- There is one at each end of a servo motor's magnet rotor. It stops the magnets from creeping along the shaft, and metal is removed from it to balance the rotor.
- Rotor: about 0.75 kg, 3,400 rpm, grade G2.5, corrected in two planes.
- Shaft seat: 20.03 mm, ground. The ring must stay tight up to 120 °C.
- Magnets: ten round the rotor with alternating poles, from radius 17.25 to 20.25. Their flux must not leak through the ring.
- Around it, winding parts stand still at radius 22.2. On assembly the rotor slides through the stator's bore, radius 21, with both rings on.
- Along the shaft, at the drive end, a shoulder 22 mm in diameter stands 5 mm from the core's end; the ring fills that room and so places the core. At the other end up to 7 mm is free from the core's end.
- 800 a year.

Steel would bridge the magnets' alternating poles, so the ring has to be non-magnetic. Brass beats aluminium here because each drilled hole takes away three times the mass. It also turns quickly from bar: bored, parted off and faced on the other side.

G2.5 at 356 rad/s allows the 750 g rotor 2.5 / 356 x 750 = 5.3 g mm, so 2.6 at each ring. A hole 3 mm wide and 3 deep at radius 16 removes 2.9 g mm, a convenient step: whole holes leave at most half of it, 1.5. A thickness of 5 mm fills the room at the shoulder and leaves 2 mm under such a hole.

The outside is 40 mm. It covers 2.75 of the magnets' 3 mm, stays 2.2 clear of the winding parts and passes the stator's bore with 1 mm all round. The chamfered face goes onto the shaft first, so on the ring away from the drive end it lies toward the magnets; its flat meets 2.25 of their 3 mm there, which still stops them. The bore of 19.98 gives 0.05 interference on the shaft. Brass grows more than steel, by about 0.02 on this diameter over 100 K, so some 0.03 of grip remains when hot. One edge of the bore is chamfered to start the ring on its seat.

The model, in CadQuery:

```python
"""Balance ring. z = 0 is the chamfered face, which goes onto the shaft first: it lies on the shoulder at the drive end, and on the core at the other."""

import cadquery as cq

LEAD_IN = 0.5
BALANCE_D, BALANCE_T, BALANCE_BORE = 40, 5, 19.98  # a ring at each end stops the magnets and is drilled for balance

# The balancing holes differ from rotor to rotor and aren't drawn; one of 3 x 3 on radius 16 takes out 2.9 g mm
ring = (
    cq.Workplane("XY")
    .circle(BALANCE_D / 2)
    .circle(BALANCE_BORE / 2)
    .extrude(BALANCE_T)
    .faces("<Z")
    .edges()
    .chamfer(LEAD_IN)
)

result = ring
```
